We need the tray that holds 96 pipette tips upright in their box and lifts out, loaded, by hand. Take z = 0 where the tips' collars land, at the box's centre.

Tips stand 8 x 12 at 9 mm pitch. Each body is 7.6 mm across at z = 0 and slimmer below; eight rib ends, 8.5 mm across, rest on the tray.

The box is 125.1 x 85.6 mm inside its lip. Ledges at z -8.3 run along the long walls, from y 39.8 to 42.6, flat for 90 mm; a kerb 2 mm high takes the inner 1.2 mm. Ledges at the same height run along the end walls, from x 59.5 to 62.3, flat for 52 mm and without a kerb. Each end lip has an eye at y = 0, 7 mm wide, from z -1.5 to 0.1, its inner face at x 62.55. The lid leaves 30 mm above.

Any row takes 400 N; sag 1.5 mm at most. Autoclaved at 121 °C. Colour blue. 300,000 a year.

Holes of 7.9 mm leave the ribs 0.3 mm of seat all round, but only 1.1 mm of plastic between holes. Over the 84 mm span, sleeves 6 mm deep alone would see 105 MPa under a middle row. Six cross ribs, 20 mm deep, bring that to about 22 MPa: each takes 67 N, a moment of 1,390 N·mm on 64 mm³. They step up at their ends to pass over the kerbs.

Blue PP takes the autoclave. It is injection moulded, with holes that widen downward so that every pin pulls out from below.

At each end a finger tab, 10.5 mm high, stands on a U spring 1.1 mm thick, with a barb that reaches 0.6 mm into the eye. Squeezing both tabs frees the tray. The slot's edge, 1.5 mm behind the tab, stops it from being bent too far.

The part in CadQuery (millimetres):

```python
"""Deck."""

import cadquery as cq
from math import radians, tan

WALL, PLAY = 1.2, 0.25
COLUMNS, ROWS, PITCH = 12, 8, 9  # pitch 9, for multichannel pipettes
BOX_L = 127.5
BOX_W = 88
CORNER = 3
SEAT_Z = 78.5
RIM_Z = 80
RECESS_Z = 70.5
LEDGE_Z = RECESS_Z + WALL  # the box's ledges, measured from its foot
KERB_H = 2
EYE_H = 1.6
DECK_Z, PLATE = RIM_Z, 1.5
DECK_L, DECK_W = BOX_L - 2 * (WALL + PLAY), BOX_W - 2 * (WALL + PLAY)
HOLE_D = 7.9  # tip hole 1000; the edge is square, as a seat for the tips' ribs
SLEEVE_D, SLEEVE_H, CORING_D = 9.6, 6, 3.2  # sleeves, grown together and cored between
SKIRT_H, RUNNER_H, RUNNER_L, RUNNER_W, RUNNER_LEAD = 4, DECK_Z - LEDGE_Z, 89, 48, 0.4  # the runners stand on the base's ledge
BEAM_XS, BEAM_YS, BEAM_H, BEAM_T = (-45, -27, -9, 9, 27, 45), (-18, 18), 20, (1.05, 0.7)  # ribs between the holes
BEAM_END, BEAM_SLOPE = 4.5, 14  # they pass over the kerb, and slope up to it
WEB = (1, 0.85)  # webs from the sleeves to the runners
TAB_X, TAB_W, TAB_H, TAB_T, TAB_CUT, TAB_R = 61.4, 27, 10.5, 1.3, 3, 2
SLOT, SLOT_W = 1.5, 29  # the slot's edge stops a squeezed tab
SLOT_X = TAB_X - TAB_T - SLOT
LOOP_H, LOOP_T, LOOP_R, BARB_W, BARB_H, BARB_LAND = 7.9, 1.1, 0.6, 6, 2.6, 0.3  # U spring and barb under each tab
BARB = 0.6
BARB_RISE = 0.5
BARB_X, BARB_Z = BOX_L / 2 - WALL + BARB, SEAT_Z + EYE_H - BARB_RISE - DECK_Z
HOLES = [((c - (COLUMNS - 1) / 2) * PITCH, (r - (ROWS - 1) / 2) * PITCH) for r in range(ROWS) for c in range(COLUMNS)]
ENDS = (0, 180)


def lean(height, angle=1):
    return height * tan(radians(angle))


def rounded(length, width, radius):
    """A rectangle with rounded corners."""
    return cq.Sketch().rect(length, width).vertices().fillet(radius)


def outline(inset=0):
    """The box's plan at its rim."""
    return rounded(BOX_L - 2 * inset, BOX_W - 2 * inset, CORNER - inset)


def fin(root, end, root_size, end_size):
    """A tapering rib between two level rectangles, at heights root and end."""
    return (
        cq.Workplane("XY", origin=(0, 0, root))
        .rect(*root_size)
        .workplane(offset=end - root)
        .rect(*end_size)
        .loft(ruled=True)
    )


def beam(span):
    """A deep rib under the deck, along y, between runners that far apart."""
    end, step, over = span / 2 - WALL / 2, span / 2 - BEAM_END, RUNNER_H - KERB_H - 0.2
    half = [(step - BEAM_SLOPE, -BEAM_H), (step, -RUNNER_H), (step + 1, -over), (end, -over), (end, 0)]
    profile = (
        cq.Workplane("YZ")
        .polyline(half + [(-y, z) for y, z in reversed(half)])
        .close()
        .extrude(WALL, both=True)
    )
    return fin(-PLATE, -BEAM_H, *[(t, span) for t in BEAM_T]).intersect(profile)


def tab_gap():
    """The relief inside a tab's U spring, as x, z."""
    floor, below = LOOP_T - LOOP_H, lean(LOOP_H - LOOP_T)
    points = [(SLOT_X, 0), (SLOT_X + below, floor), (SLOT_X + SLOT - below, floor), (SLOT_X + SLOT, 0)]
    return cq.Sketch().polygon(points + points[:1]).vertices("<Y").fillet(LOOP_R)


def deck_tab():
    """A finger tab on its U spring, with the barb."""
    inner, outer = SLOT_X - LOOP_T, SLOT_X + SLOT + LOOP_T
    half, below, above = TAB_W / 2, lean(LOOP_H), lean(TAB_H, 0.6)

    points = [(inner, 0), (inner + below, -LOOP_H), (outer - below, -LOOP_H), (outer, BARB_Z - BARB_H), (TAB_X, BARB_Z),
              (TAB_X, 0), (TAB_X - above, TAB_H), (TAB_X - TAB_T + above, TAB_H), (TAB_X - TAB_T, 0)]
    side = cq.Sketch().polygon(points + points[:1]).vertices("<Y").fillet(LOOP_T + LOOP_R)

    points = [(half - below, -LOOP_H), (half, BARB_Z), (half, 0), (half - above, TAB_H - TAB_CUT), (half - TAB_CUT, TAB_H)]
    points += [(-y, z) for y, z in reversed(points)]
    top = cq.selectors.BoxSelector((-TAB_W, 1, -1), (TAB_W, TAB_H + 1, 1))
    face = cq.Sketch().polygon(points + points[:1]).vertices(top).fillet(TAB_R)

    barb = (
        cq.Workplane("XZ")
        .polyline([(outer, BARB_Z), (outer, BARB_Z - BARB_H), (BARB_X, BARB_Z - BARB_LAND), (BARB_X, BARB_Z)])
        .close()
        .extrude(BARB_W / 2, both=True)
    )
    return (
        cq.Workplane("XZ")
        .placeSketch(side)
        .extrude(half, both=True)
        .cut(cq.Workplane("XZ").placeSketch(tab_gap()).extrude(half, both=True))
        .intersect(cq.Workplane("YZ").placeSketch(face).extrude(DECK_L))
        .union(barb)
    )


tab, across = deck_tab(), beam(DECK_W)
along = beam(DECK_L).rotate((0, 0, 0), (0, 0, 1), 90)

deck = (
    cq.Workplane("XY")
    .placeSketch(outline(WALL + PLAY))
    .extrude(-RUNNER_H, taper=1.5)
    .faces("<Z")
    .edges()
    .chamfer(RUNNER_LEAD)
)
recess = (
    cq.Workplane("XY", origin=(0, 0, -PLATE))
    .placeSketch(rounded(DECK_L - 2 * WALL - 0.2, DECK_W - 2 * WALL - 0.2, 0.5))
    .extrude(PLATE - RUNNER_H, taper=-0.6)
)
deck = deck.cut(recess)

# The skirt is short at the corners, and runs down to the ledge between them
drop, length, width = RUNNER_H - SKIRT_H, DECK_L - RUNNER_L, DECK_W - RUNNER_W
notch = fin(-RUNNER_H, -SKIRT_H, (length, width), (length - 2 * drop, width - 2 * drop))
deck = deck.cut(cq.Workplane("XY").rarray(DECK_L, DECK_W, 2, 2).eachpoint(notch))

# Sleeves, and the ribs that take their load to the runners
sleeves = (
    cq.Workplane("XY", origin=(0, 0, -PLATE))
    .placeSketch(rounded((COLUMNS - 1) * PITCH + SLEEVE_D, (ROWS - 1) * PITCH + SLEEVE_D, SLEEVE_D / 2))
    .extrude(PLATE - SLEEVE_H, taper=0.6)
)
web_across = fin(-PLATE, -SLEEVE_H, *[(t, DECK_W - WALL) for t in WEB])
web_along = fin(-PLATE, -SLEEVE_H, *[(DECK_L - WALL, t) for t in WEB])
coring = cq.Solid.makeCone(
    CORING_D / 2 + lean(SLEEVE_H - PLATE, 0.6), CORING_D / 2, SLEEVE_H - PLATE, cq.Vector(0, 0, -SLEEVE_H)
)
hole = cq.Solid.makeCone(HOLE_D / 2 + lean(SLEEVE_H, 0.55), HOLE_D / 2, SLEEVE_H, cq.Vector(0, 0, -SLEEVE_H))
deck = (
    deck.union(sleeves)
    .union(cq.Workplane("XY").rarray(PITCH, PITCH, COLUMNS - 2, 1).eachpoint(web_across))
    .union(cq.Workplane("XY").rarray(PITCH, 5 * PITCH, 1, 2).eachpoint(web_along))
    .cut(cq.Workplane("XY").rarray(PITCH, PITCH, COLUMNS + 1, ROWS + 1).eachpoint(coring))
    .cut(cq.Workplane("XY").pushPoints(HOLES).eachpoint(hole))
    .union(cq.Workplane("XY").pushPoints([(x, 0) for x in BEAM_XS]).eachpoint(across))
    .union(cq.Workplane("XY").pushPoints([(0, y) for y in BEAM_YS]).eachpoint(along))
)

# Finger tabs in their slots
slot = cq.Workplane("XY", origin=(SLOT_X, 0, -RUNNER_H)).box(
    DECK_L / 2 - SLOT_X, SLOT_W, RUNNER_H, centered=(False, True, False)
)
for end in ENDS:
    deck = deck.cut(slot.rotate((0, 0, 0), (0, 0, 1), end))
    deck = deck.union(tab.rotate((0, 0, 0), (0, 0, 1), end))

result = deck
```
